Needed: 100,000 insulating covers a year for the switch end of a starter solenoid. Heights are from the steel end plate to which two M4 screws hold the cover, 20 mm from the axis and at 45 degrees to the line of the studs. On that plate lies the case's lip, 0.8 mm thick, 47 mm in bore and 54 mm outside; a 47 x 2 mm rubber ring must seal on it. Two M8 studs stand 14.5 mm either side of the axis, with heads 12.5 mm square from 7.5 to 11 mm high, and their nuts seat at 20 mm. A 26 mm copper disc rises from 5 to 7.5 mm to meet them. The disc's 4 mm spindle rises from 22.5 to 26.5 mm, and its spring, in an 11.4 mm cup, seats at 18 mm. Two 6.3 mm blades are riveted to the cover 19 mm from the axis: the start blade square to the line of the studs, and the ignition blade at 45 degrees, toward the battery stud. Inside, the ignition blade's rivet also holds a bronze leaf that reaches to the disc. Coil leads rise through the start blade's rivet and, 12 mm from the motor stud on the side away from that blade, to a link under the motor stud's nut. Two more blades lie under the battery stud's nut and must not turn. Cables pull with 100 N, and nuts take 5 N m. Expect arcs, 100 °C, splash and assembly by hand.

Arcs inside and clamped studs in the heat rule out a thermoplastic, which would creep. I compression-mould the cap in phenolic. Every hollow opens along the pull, and the deep ones have draft, so the tool needs no side cores.

A spigot of 46.6 mm centres in the lip and lands on the end plate. The groove beside it leaves 1.5 mm for the 2 mm ring, a 25% squeeze that the screws cannot overdo. A skirt covers the joint.

The studs' heads sit in square pockets with 0.15 mm of play, so the nuts cannot turn them. Behind each head is a bore for a seal, with a 20 degree lead-in that keeps its edge from shaving the rubber. Between the studs a rib, 8 mm wide at its foot, rises 11 mm above the seats and keeps cable eyes apart. It also houses the spindle's 4.2 mm guide, which ends at 28 mm, 1.5 mm beyond the spindle. A funnel leads the spindle in, because the fitter cannot see it.

CAD program (FreeCAD, mm):

```python
"""Cap.

Heights are from its mouth, 2 mm below the end plate's face, so they are 2 mm more than the brief's.
Sizes that end in _AT are from the solenoid's mounting face, at the far end from the cap.
"""

import FreeCAD as App
import Part
from FreeCAD import Vector
from math import acos, cos, degrees, radians, sin, tan

CAN_T = 0.8
LIP_D = 47
PLATE_AT = 60
PLATE_T = 4
LIP_AT = PLATE_AT + PLATE_T
POCKET_D = 12.2
CONTACT_GAP = 2.5
SPINDLE_BORE = 4.2
DISC_AT = 66.5
DISC_T = 2.5
CONTACT_AT = DISC_AT + DISC_T + CONTACT_GAP
CAP_AT, RIM_D, RIM_H, SHOULDER_H, BODY_D, DECK_H, PLINTH_H, RIB_H = 62, 58.5, 5, 7, 54, 15, 22, 33
RIB_W, STEP_Y, STEP_H, STEP_SLOPE, CAP_FILLET, BLEND, DRAFT = 8, 7.6, 27.5, 42, 1, 0.8, 1
PLINTH_W, RIB_L = 19, 22
BOSS_R, SCREW_R, SCREW_ANGLES = 8, 20, (135, 315)
RECESS_W, RECESS_DEPTH, RECESS_EDGE, RIVET_R, BLADE_ANGLES = 11.5, 1.5, 0.5, 19, (0, 45)  # start blade, ignition blade
SKIRT_D, CHAMBER_D, CEILING_H, INNER_BOSS_R, SPRING_FLOOR_H, GUIDE_H = 54.5, 44, 10.5, 6, 20, 30
SCREW_HOLE = 4.4
SCREW_SINK = 8.4
SCREW_SEAT_H = 10.9
RIVET_HOLE = 3.1
LEAD_HOLE = 2.4
FUNNEL = 1.1
TOWER_D, TOWER_RIM, KEY_PLAY = 11, 1.2, 0.15  # blades, link and leaf lie in pockets of their own outline
CAP_RING, STUD_RING, STUD_RING_DEPTH = (47, 2), (8, 1.5), 2  # O-rings: bore, cord
CAP_SQUEEZE, STUD_SQUEEZE = 0.25, 0.2
RING_LEAD_IN, RING_LEAD_ANGLE = 0.9, 20  # a cone to ISO 3601-2 eases each stud's ring into its bore
GROOVE_D, GROOVE_W, LIP_PLAY = 47.5, 2.7, 0.2  # the ring is stretched 1% into its groove, over the middle of the lip
LAND_H = LIP_AT - CAP_AT  # the spigot's face, which the screws clamp to the end plate
GROOVE_H = LAND_H + CAN_T + (1 - CAP_SQUEEZE) * CAP_RING[1]
CEILING_AT = CAP_AT + CEILING_H
STUD_D = 8
STUD_Y = 14.5
STUD_HOLE = 8.3
HEAD_W = 12.5
HEAD_T = 3.5
HEAD_R = 1.5
HEAD_SEAT_H, RING_BORE = CONTACT_AT + HEAD_T - CAP_AT, STUD_D + 2 * (1 - STUD_SQUEEZE) * STUD_RING[1]
BLADE_T, BLADE_BEND_R, K_FACTOR = 0.8, 1, 0.4
TAB_W = 6.3
TAB_L = 7.9
SHANK_W = 8.2
SMALL_FOOT, SMALL_LEAN, SMALL_LEG, SMALL_HEEL = 4, 38, 12, 3.2
EYE_W = 13
LINK_REACH, LINK_W = 12, 6
LEAF_T, LEAF_W, LEAF_L, LEAF_PAD, LEAF_ANGLE = 0.4, 4, 18.5, 5, 255
LEADS = [(RIVET_R, 0), (-LINK_REACH, -STUD_Y)]  # where the coil leads rise to the start blade and the motor link


def polar(radius, angle):
    return radius * cos(radians(angle)), radius * sin(radians(angle))


SCREWS = [polar(SCREW_R, a) for a in SCREW_ANGLES]
RIVETS = [polar(RIVET_R, a) for a in BLADE_ANGLES]
STUDS = [(0, STUD_Y), (0, -STUD_Y)]  # battery, motor
CAP_BORES = [  # places, diameter at the top, from, to
    ([(0, 0)], POCKET_D, CEILING_H, SPRING_FLOOR_H), ([(0, 0)], SPINDLE_BORE, SPRING_FLOOR_H, GUIDE_H),
    (STUDS, STUD_HOLE, CEILING_H, PLINTH_H), (LEADS[1:], LEAD_HOLE, CEILING_H, PLINTH_H),
    (STUDS, RING_BORE, CEILING_H, HEAD_SEAT_H + STUD_RING_DEPTH),
    (SCREWS, SCREW_HOLE, LAND_H, SCREW_SEAT_H), (RIVETS, RIVET_HOLE, CEILING_H, DECK_H - RECESS_DEPTH)]
CAP_FUNNELS = [((0, 0, SPRING_FLOOR_H), SPINDLE_BORE), ((*LEADS[1], CEILING_H), LEAD_HOLE)]  # lead in spindle and motor lead


def rounded(corners, grow=0):
    """A closed wire through corners (x, y) or (x, y, radius), anticlockwise, moved outwards by grow."""
    points = [Vector(c[0], c[1], 0) for c in corners]
    bends = []
    for i, corner in enumerate(corners):
        before = (points[i] - points[i - 1]).normalize()
        after = (points[(i + 1) % len(points)] - points[i]).normalize()
        out_before, out_after = Vector(before.y, -before.x, 0), Vector(after.y, -after.x, 0)
        point = points[i] + (out_before + out_after) * (grow / (1 + out_before.dot(out_after)))
        if len(corner) < 3:
            bends.append((point,))
            continue
        radius = corner[2] + (grow if before.cross(after).z > 0 else -grow)
        half_turn = before.getAngle(after) / 2
        reach = radius * tan(half_turn)
        middle = point + (after - before).normalize() * (radius / cos(half_turn) - radius)
        bends.append((point - before * reach, middle, point + after * reach))
    edges = []
    for i, bend in enumerate(bends):
        edges.append(Part.LineSegment(bends[i - 1][-1], bend[0]).toShape())
        if len(bend) == 3:
            edges.append(Part.Arc(*bend).toShape())
    return Part.Wire(edges)


def both_sides(half):
    """An outline that is symmetric about y, from its right half."""
    return half + [(-x, *rest) for x, *rest in reversed(half)]


def rectangle(length, width, radius):
    """The corners of a rounded rectangle about the origin."""
    return both_sides([(length / 2, -width / 2, radius), (length / 2, width / 2, radius)])


def slot(radius):
    """The plinth's outline, round both studs."""
    right, left = Vector(radius, STUD_Y, 0), Vector(-radius, STUD_Y, 0)
    low_right, low_left = Vector(radius, -STUD_Y, 0), Vector(-radius, -STUD_Y, 0)
    return Part.Wire([
        Part.LineSegment(low_right, right).toShape(),
        Part.Arc(right, Vector(0, STUD_Y + radius, 0), left).toShape(),
        Part.LineSegment(left, low_left).toShape(),
        Part.Arc(low_left, Vector(0, -STUD_Y - radius, 0), low_right).toShape(),
    ])


def bossed(radius, boss, fillet, side, grow):
    """A circle that bulges out round the screw bosses (side 1) or passes inside them (side -1)."""
    radius, boss, fillet = radius + grow, boss + side * grow, fillet - side * grow
    reach, span = radius + side * fillet, boss + fillet
    turn = degrees(acos((reach ** 2 + SCREW_R ** 2 - span ** 2) / (2 * reach * SCREW_R)))
    arcs = []
    for angle in SCREW_ANGLES:
        screw = Vector(*polar(SCREW_R, angle), 0)
        bends = []
        for a in (angle - turn, angle + turn):
            centre, on_circle = Vector(*polar(reach, a), 0), Vector(*polar(radius, a), 0)
            on_boss = screw + (centre - screw) * (boss / span)
            middle = centre + (on_circle + on_boss - centre * 2).normalize() * fillet
            bends.append((on_circle, middle, on_boss))
        (start, first, boss_start), (end, last, boss_end) = bends
        arcs += [
            Part.Arc(start, first, boss_start),
            Part.Arc(boss_start, Vector(*polar(SCREW_R + side * boss, angle), 0), boss_end),
            Part.Arc(boss_end, last, end),
            Part.Arc(end, Vector(*polar(radius, angle + 90), 0), Vector(*polar(radius, angle + 180 - turn), 0)),
        ]
    return Part.Wire([arc.toShape() for arc in arcs])


def drafted(outline, start, end, draft=DRAFT):
    """A solid between two heights; outline(grow) gives its wire, which shrinks upwards with the draft."""
    bottom = outline(0).translated(Vector(0, 0, start))
    top = outline(-(end - start) * tan(radians(draft))).translated(Vector(0, 0, end))
    return Part.makeLoft([bottom, top], True, True)


def turned(profile):
    """A solid of revolution about z, from corners (radius, height)."""
    solid = Part.Face(rounded(profile)).revolve(Vector(0, 0, 0), Vector(0, 1, 0), 360)
    return solid.rotated(Vector(0, 0, 0), Vector(1, 0, 0), 90)


def top_edges(shape):
    """The edges of the highest face."""
    return max(shape.Faces, key=lambda f: f.CenterOfMass.z).Edges


def allowance(angle, t=BLADE_T, radius=BLADE_BEND_R):
    return radians(abs(angle)) * (radius + K_FACTOR * t)


def tab(tip, shank):
    """Half of a 6.3 tab, from its shoulder to its tip."""
    return [(shank / 2, tip - TAB_L, 0.4), (TAB_W / 2, tip - TAB_L, 0.4), (TAB_W / 2, tip, 0.8)]


def pocket(half, depth):
    """The pocket in which a stamping lies and cannot turn."""
    return Part.Face(rounded(both_sides(half), KEY_PLAY)).extrude(Vector(0, 0, depth))


SMALL_TIP = SMALL_FOOT + allowance(SMALL_LEAN) + SMALL_LEG
SMALL_BLADE = [(SMALL_HEEL - 0.6, -SMALL_HEEL, 1.5), (SHANK_W / 2, SMALL_FOOT - 1, 2), *tab(SMALL_TIP, SHANK_W)]
MOTOR_LINK = [(EYE_W / 2, -EYE_W / 2, 6), (EYE_W / 2, 3, 4), (LINK_W / 2, 8, 2), (LINK_W / 2, LINK_REACH + LINK_W / 2, 2)]
BYPASS_LEAF = [(LEAF_PAD / 2, -LEAF_PAD / 2, 2.3), (LEAF_PAD / 2, 2.5, 1), (LEAF_W / 2, 4, 1), (LEAF_W / 2, LEAF_L, 1)]


def cap_rib():
    """The rib between the studs, and the step on its battery side that keeps the blades from turning."""
    slope = Part.makeBox(2 * RIB_L, 2 * RIB_L, RIB_L, Vector(-RIB_L, -RIB_L, 0))
    slope.Placement = App.Placement(Vector(0, RIB_W / 2 - 0.3, STEP_H), App.Rotation(Vector(1, 0, 0), -STEP_SLOPE))
    step = drafted(lambda grow: rounded(rectangle(RIB_L - 1, STEP_Y, 2), grow), DECK_H, STEP_H + 4)
    step = step.translated(Vector(0, STEP_Y / 2, 0)).cut(slope)
    step = step.makeFillet(BLEND, top_edges(step))
    rib = drafted(lambda grow: rounded(rectangle(RIB_L, RIB_W, 2), grow), DECK_H, RIB_H, 1.5 * DRAFT)
    rib = rib.makeFillet(CAP_FILLET, top_edges(rib))
    return step.fuse(rib).removeSplitter()


def blade_recess():
    """Close round a small blade's foot, and flared where the blade leaves the cap."""
    depth = RECESS_DEPTH + BLEND
    flare = rounded(both_sides([(SHANK_W / 2, SMALL_FOOT), (RECESS_W / 2, SMALL_FOOT + 1.5, 1), (RECESS_W / 2, SMALL_TIP)]))
    return pocket(SMALL_BLADE, depth).fuse(Part.Face(flare).extrude(Vector(0, 0, depth))).removeSplitter()


def cap_outside():
    """The cap's outer form, before it is hollowed."""
    rim, recess = RIM_D / 2, blade_recess()
    part = drafted(lambda grow: bossed(BODY_D / 2, BOSS_R, 3, 1, grow), RIM_H - 1, DECK_H)
    part = part.makeFillet(CAP_FILLET, top_edges(part))
    shoulder = turned([(0, 0), (rim, 0), (rim - 0.1, RIM_H, CAP_FILLET),
                       (BODY_D / 2 - 0.4, SHOULDER_H + 0.3), (0, SHOULDER_H + 0.3)])
    part = part.fuse(shoulder).removeSplitter()
    # the line where the body and its bosses rise from the shoulder
    part = part.makeFillet(BLEND, [
        e for e in part.Edges
        if RIM_H + 0.5 < e.CenterOfMass.z < SHOULDER_H + 0.1 and not isinstance(e.Curve, Part.Line)])
    plinth = drafted(lambda grow: slot(PLINTH_W / 2 + grow), DECK_H, PLINTH_H)
    part = part.fuse(plinth).removeSplitter()
    part = part.makeFillet(BLEND, top_edges(part))
    part = part.makeFillet(BLEND, [
        e for e in part.Edges
        if abs(e.CenterOfMass.z - DECK_H) < 0.1 and abs(e.CenterOfMass.x) < PLINTH_W / 2 + 0.5])
    # tower for the motor lead; its rim keys the link
    tower_h = PLINTH_H + TOWER_RIM - DECK_H
    tower = Part.makeCone(TOWER_D / 2, TOWER_D / 2 - tower_h * tan(radians(DRAFT)), tower_h, Vector(*LEADS[1], DECK_H))
    link = pocket(MOTOR_LINK, TOWER_RIM).rotated(Vector(0, 0, 0), Vector(0, 0, 1), 90)
    link = link.translated(Vector(*STUDS[1], PLINTH_H))
    part = part.fuse(tower).removeSplitter().cut(link).removeSplitter().fuse(cap_rib()).removeSplitter()
    floor = DECK_H - RECESS_DEPTH
    for place, angle in zip(RIVETS, BLADE_ANGLES):
        tool = recess.rotated(Vector(0, 0, 0), Vector(0, 0, 1), angle - 90).translated(Vector(*place, floor))
        part = part.cut(tool).removeSplitter()
        mouth = Vector(*polar(BODY_D / 2, angle), floor)
        floor_edges = [e for e in part.Edges if abs(e.CenterOfMass.z - floor) < 0.001]
        part = part.makeFillet(RECESS_EDGE, [min(floor_edges, key=lambda e: (e.CenterOfMass - mouth).Length)])
    sink_h = DECK_H + BLEND - SCREW_SEAT_H
    for place in SCREWS:
        part = part.cut(Part.makeCone(SCREW_SINK / 2, SCREW_SINK / 2 + sink_h * tan(radians(DRAFT)), sink_h,
                                      Vector(*place, SCREW_SEAT_H)))
    return part


skirt, spigot, clear = SKIRT_D / 2, LIP_D / 2 - LIP_PLAY, LAND_H + CAN_T + LIP_PLAY
inner, outer = GROOVE_D / 2, GROOVE_D / 2 + GROOVE_W
mouth_form = turned([
    (0, 0), (skirt, 0), (skirt - clear * tan(radians(DRAFT)), clear), (outer, clear), (outer, GROOVE_H),
    (inner, GROOVE_H), (inner, clear), (spigot, clear), (spigot, LAND_H), (0, LAND_H)])
chamber = drafted(lambda grow: bossed(CHAMBER_D / 2, INNER_BOSS_R, 1.5, -1, grow), LAND_H, CEILING_H)
leaf = pocket(BYPASS_LEAF, LEAF_T).rotated(Vector(0, 0, 0), Vector(0, 0, 1), LEAF_ANGLE - 90)
leaf = leaf.translated(Vector(*RIVETS[1], CEILING_H))
head = Part.Face(rounded(rectangle(HEAD_W + 2 * KEY_PLAY, HEAD_W + 2 * KEY_PLAY, HEAD_R)))
head = head.extrude(Vector(0, 0, CONTACT_AT + HEAD_T - CEILING_AT))

part = cap_outside().cut(mouth_form).cut(chamber).cut(leaf)
for place in STUDS:
    part = part.cut(head.translated(Vector(*place, CEILING_H)))
for places, diameter, start, end in CAP_BORES:
    for place in places:
        part = part.cut(Part.makeCone(diameter / 2 + (end - start) * tan(radians(DRAFT * 0.6)), diameter / 2,
                                      end - start, Vector(*place, start)))
for mouth, diameter in CAP_FUNNELS:
    part = part.cut(Part.makeCone(diameter / 2 + FUNNEL, diameter / 2, FUNNEL, Vector(*mouth)))
for place in STUDS:
    part = part.cut(Part.makeCone(RING_BORE / 2 + RING_LEAD_IN * tan(radians(RING_LEAD_ANGLE)), RING_BORE / 2,
                                  RING_LEAD_IN, Vector(*place, HEAD_SEAT_H)))

result = part.removeSplitter()
Part.show(result)
```
